The left half of a toy's gearbox is settled; we need the right one, 200,000 a year. Measure from the seam, and from the lower crank's axis: y back, h up.

- Crank hubs, 5.2 mm, run through the wall at h 0 and 16.
- A 2 × 14 pin, centred on the seam, lies at y 10, h 23.4. Its pinion ends 5.9 from the seam and bears 7 N.
- The upper crank's 20.7 mm gear has a thrust boss ending at 6.5.
- The motor stands at y 1.25 on h 31.3: 20.1 mm round, 15.1 over its flats, 25 long, nose 6.15.
- A rod moves past 8.1 mm from the seam, up to h 50.
- Screw bosses with 4.6 × 1.1 spigots, for 2.3 mm screws: (y, h) = (−8.6, −2.5), (−12.4, 27.5), (15.1, 34.5).
- Feet are clamped from h 8.7 to 11.1, round 4.6 mm bosses at y ±21.4 on the seam.
- Two 0.9 mm motor leads need holding on the roof.

The rod leaves 8 mm from the seam to the outer face, and that rules the shape. The motor's flat already stands at 7.55 mm, so no wall fits over it. The flat lies in a 14.6 mm wide window instead, and one 1.2 mm strap, placed above the rod's reach, lies over the front half of the flat. It keeps the motor from turning one way only, clockwise seen from above; the left half's strap, its mirror image, stops the other way.

Elsewhere the ABS wall is 1.4 mm. Its inner face, at 6.6 mm, leaves the large gear 0.1 mm of end play. A small cone rises to 6.0 mm to do the same for the pinion. The crank hubs run straight in the wall, in 5.35 mm bores. The pin's hole is blind at 7.1 mm, so the pin cannot work out toward the rod.

Screw heads sink into 4.8 mm recesses and seat 2.5 mm from the seam, with sockets for the left half's spigots. The feet are 2.4 mm thick. Half-round notches in a roof tab pinch the leads as the halves close.

The part in CadQuery (millimetres):

```python
"""Gearbox right. Here x points back (the brief's y) and y up, with the lower crank's axis at y 50.5 (the brief's h 0).
The seam is at z 0, and the finished half lies at negative z."""

import math
import cadquery as cq

WALL, THIN, RIB = 1.6, 1.4, 1.2
DRAFT = 0.7
PLAY = 0.2
CLOSE_PLAY = 0.15
CLEAR_D, RECESS_D, BOSS_D, SPIGOT = 2.5, 4.8, 4.6, 1.1
PIN_D = 2
LEAD_D = 0.9
DECK_UNDER_Z = 57.6
DECK_Z = DECK_UNDER_Z + WALL
COLLAR_Z = 61.6
MOUNT_Y = 21.4
MODULE = 0.5
WHEEL_TEETH = 25
CRANK_TEETH = 16
WORM_R = 2.5
BOX_X, GEAR_X, THRUST_T = 8, 6.5, 0.5
HUB_D = 5.2
LOWER_CRANK_Z = 50.5
IDLER_Z = LOWER_CRANK_Z + MODULE * CRANK_TEETH
CRANK_Z = IDLER_Z + MODULE * CRANK_TEETH
WHEEL_Y, WHEEL_Z, WHEEL_PIN_L = 10, CRANK_Z + 7.4, 14  # 0.06 closer than the pitch circles, for the bearings' play
MOTOR_Y, MOTOR_Z = WHEEL_Y - MODULE * WHEEL_TEETH / 2 - WORM_R, 81.8
MOTOR_D = 20.1
MOTOR_FLATS = 15.1
MOTOR_L = 25
MOTOR_NOSE_D = 6.15
BOX_FRONT_Y, BOX_TOP_Z = -10.4, MOTOR_Z + MOTOR_L + PLAY + THIN
BOX = [(-12.4, 44.2), (6.5, 44.2), (12.4, 56), (12.4, 64), (18.7, 68), (18.7, 88.5), (12.9, 90), (12.9, BOX_TOP_Z), (BOX_FRONT_Y, BOX_TOP_Z),
       (BOX_FRONT_Y, 83), (-16.2, 81.5), (-16.2, 75), (-12.4, 72)]
BOX_SCREWS, BOX_SEAT, MOTOR_WINDOW = [(-8.6, 48), (-12.4, 78), (15.1, 85)], 2.5, 14.6
STRAP_X, GRIP_Y, GRIP_Z, GRIP_PITCH = (MOTOR_FLATS + PLAY) / 2, BOX_FRONT_Y + 2.8, BOX_TOP_Z + 2.8, 2.2
X, Y, Z = cq.Vector(1, 0, 0), cq.Vector(0, 1, 0), cq.Vector(0, 0, 1)


def tan(degrees):
    return math.tan(math.radians(degrees))


def oblong(x0, x1, y0, y1):
    (x0, x1), (y0, y1) = sorted((x0, x1)), sorted((y0, y1))
    return [(x0, y0), (x1, y0), (x1, y1), (x0, y1)]


def peg(root, way, d, length, draft=DRAFT):
    """A boss, peg or core pin: d across at its tip, and wider by the draft toward its root."""
    if not draft:
        return cq.Solid.makeCylinder(d / 2, length, root, way)
    return cq.Solid.makeCone(d / 2 + length * tan(draft), d / 2, length, root, way)


def drawn(outline, z0, z1, draft=DRAFT):
    """A list of corners drawn from z0 up or down to z1, narrowing by the draft."""
    return cq.Workplane("XY", origin=(0, 0, z0)).polyline(outline).close().extrude(z1 - z0, taper=draft)


def box_block(z0, z1, inset=0.0):
    outline = cq.Wire.makePolygon(BOX, close=True)
    outline = outline.fillet2D(1.9, outline.Vertices())
    if inset:
        outline = outline.offset2D(-inset)[0]
    return cq.Workplane("XY").add(outline).toPending().extrude(z1 - z0, taper=DRAFT).translate((0, 0, z0))


def box_top_opening():
    return drawn(oblong(MOTOR_Y - 5.5, 20, MOTOR_Z + 18.5, 115), -1, BOX_X + PLAY)


def lead_grips():
    """Two notches in the seam of a tab on the roof, which pinch the motor's leads."""
    return [peg((GRIP_Y - 2, GRIP_Z + s * GRIP_PITCH / 2, 0), X, LEAD_D - 0.04, 4, 0) for s in (1, -1)]


def motor_window(z0, z1):
    return drawn(oblong(MOTOR_Y - MOTOR_WINDOW / 2, MOTOR_Y + MOTOR_WINDOW / 2, MOTOR_Z, MOTOR_Z + MOTOR_L + PLAY), z0, z1, 0)


def gearbox_half():
    """The motor's flats lie in windows; a strap over each keeps it from turning."""
    inside = BOX_X - THIN
    room = box_block(-1, inside, THIN)
    room = room.cut(drawn(oblong(-12, WHEEL_Y - 3, MOTOR_Z - RIB - 0.1, MOTOR_Z), BOX_X, 0, 0.5))
    for y, z in BOX_SCREWS:
        room = room.cut(peg((y, z, BOX_X), -Z, RECESS_D + 2 * RIB, BOX_X))
        room = room.cut(drawn(oblong(y, y + math.copysign(3.2, y), z - 1.9, z + 1.9), BOX_X, 0))
    room = room.cut(peg((WHEEL_Y, WHEEL_Z, inside), -Z, PIN_D + RIB, inside - GEAR_X + THRUST_T, 45))

    half = box_block(0, BOX_X).faces(">Z").edges().fillet(RIB)
    for s in (1, -1):
        half = half.union(drawn(oblong(s * 11.5, s * (MOUNT_Y + 3.4), DECK_Z, COLLAR_Z), 0, 5.5, 0.5))
        half = half.cut(peg((s * MOUNT_Y, DECK_UNDER_Z, 0), Y, BOSS_D + PLAY, 6, 0))
    half = half.union(drawn(oblong(GRIP_Y - THIN / 2, GRIP_Y + THIN / 2, BOX_TOP_Z - 0.5, GRIP_Z + GRIP_PITCH + 0.6), 0, 2.8))
    half = half.cut(room).cut(box_top_opening()).cut(motor_window(inside - 0.01, BOX_X + 1))
    for grip in lead_grips():
        half = half.cut(grip)
    half = half.cut(peg((MOTOR_Y, MOTOR_Z, 0), Y, MOTOR_D + PLAY, MOTOR_L + PLAY, 0))
    half = half.cut(peg((MOTOR_Y, MOTOR_Z - 2, 0), Y, MOTOR_NOSE_D + PLAY, 3, 0))
    half = half.union(drawn(oblong(MOTOR_Y - 10.5, MOTOR_Y - 1, MOTOR_Z + 19.2, MOTOR_Z + 23.5), STRAP_X, STRAP_X + RIB, 0))
    for z in (LOWER_CRANK_Z, CRANK_Z):
        half = half.cut(peg((0, z, inside - 1), Z, HUB_D + CLOSE_PLAY, 4, 0))
    half = half.cut(peg((WHEEL_Y, WHEEL_Z, 0), Z, PIN_D + 0.05, WHEEL_PIN_L / 2 + 0.1, 0))
    for y, z in BOX_SCREWS:
        half = half.cut(peg((y, z, BOX_X + 1), -Z, RECESS_D, BOX_X + 1 - BOX_SEAT))
        half = half.cut(peg((y, z, -1), Z, BOSS_D + PLAY, 1 + SPIGOT, 0))
        half = half.cut(peg((y, z, 0), Z, CLEAR_D, 4, 0))
    return half


def make_gearbox_right():
    return gearbox_half().mirror("XY")


result = make_gearbox_right()
```
